Four small brackets hold the foot of a robot's plastic cowl down to its flat deck, out of sight inside it. Take the line where the cowl's outer face meets the deck as datum. The cowl's wall is 4 mm thick and leans inward by 14.3°; an M3 × 12 screw comes through a 3 mm side panel and then through it, square to the wall, 14 mm above the deck. An M4 screw into the deck stands 30 mm inside the line. A foam seal 2 mm thick lies on the deck from the line to 9 mm inside it and must not be pinched. Someone pulling at the cowl may load one bracket with 100 N outward. That makes 400 brackets a year.

The bracket links a level deck to a leaning wall, in a shape too small and too few for a mould. I print it in PA12 powder, 12 mm wide.

Its outer face leans by 14.3° and lies flat on the inside of the wall. The block behind it is 21 mm high, and takes a 4 mm hole square to the wall, 7 mm deep. A 4 mm threaded insert fits there with room for the screw's tip.

The underside steps up by 2.5 mm from 12 mm inside the datum line, so it passes over the foam without touching it. Inward, a foot 15 mm long and 5 mm thick has a 4.5 mm hole for the deck screw.

A pull of 100 N at 14 mm height tips the bracket about its step, 18 mm from the screw, which then holds 78 N. The foot's root sees 78 × 8 / 50 = 12 MPa, which printed PA12 carries easily.

The part in CadQuery (millimetres):

```python
"""Cowl cleat. Screwed to the deck; a side panel's screw passes through the cowl into it."""

from math import atan2, cos, sin, tan
import cadquery as cq

shell_t = 4
upper_z1 = 353
cowl_y0 = 145
cowl_y1 = 117
cowl_top = 463
panel_screws = [(-259, 367), (-238, 449), (-114, 450), (13, 381), (98, 367)]
CLEAR = {2.5: 2.9, 3: 3.4, 4: 4.5, 5: 5.5, 6: 6.6, 8: 9}

cowl_lean = atan2(cowl_y0 - cowl_y1, cowl_top - upper_z1)

cleat_foot = (0, -30, 5)


def face(z):
    return -z * tan(cowl_lean) - shell_t / cos(cowl_lean)


# y across, z up, depth toward +x
body = (
    cq.Workplane("YZ")
    .workplane(offset=-6)
    .polyline([(-12, 0), (-12, 2.5), (face(2.5), 2.5), (face(21), 21), (-22, 21), (-22, 5), (-37, 5), (-37, 0)])
    .close()
    .extrude(12)
)

foot_hole = (
    cq.Workplane("XY", origin=cleat_foot)
    .workplane(offset=1)
    .circle(CLEAR[4] / 2)
    .extrude(-7)
)

screw_z = panel_screws[0][1] - upper_z1
cowl_side = cq.Plane(
    origin=(0, -screw_z * tan(cowl_lean), screw_z),
    xDir=(1, 0, 0),
    normal=(0, cos(cowl_lean), sin(cowl_lean)),
)
screw_hole = cq.Workplane(cowl_side).circle(4 / 2).extrude(-11)

result = body.cut(foot_hole).cut(screw_hole)
```
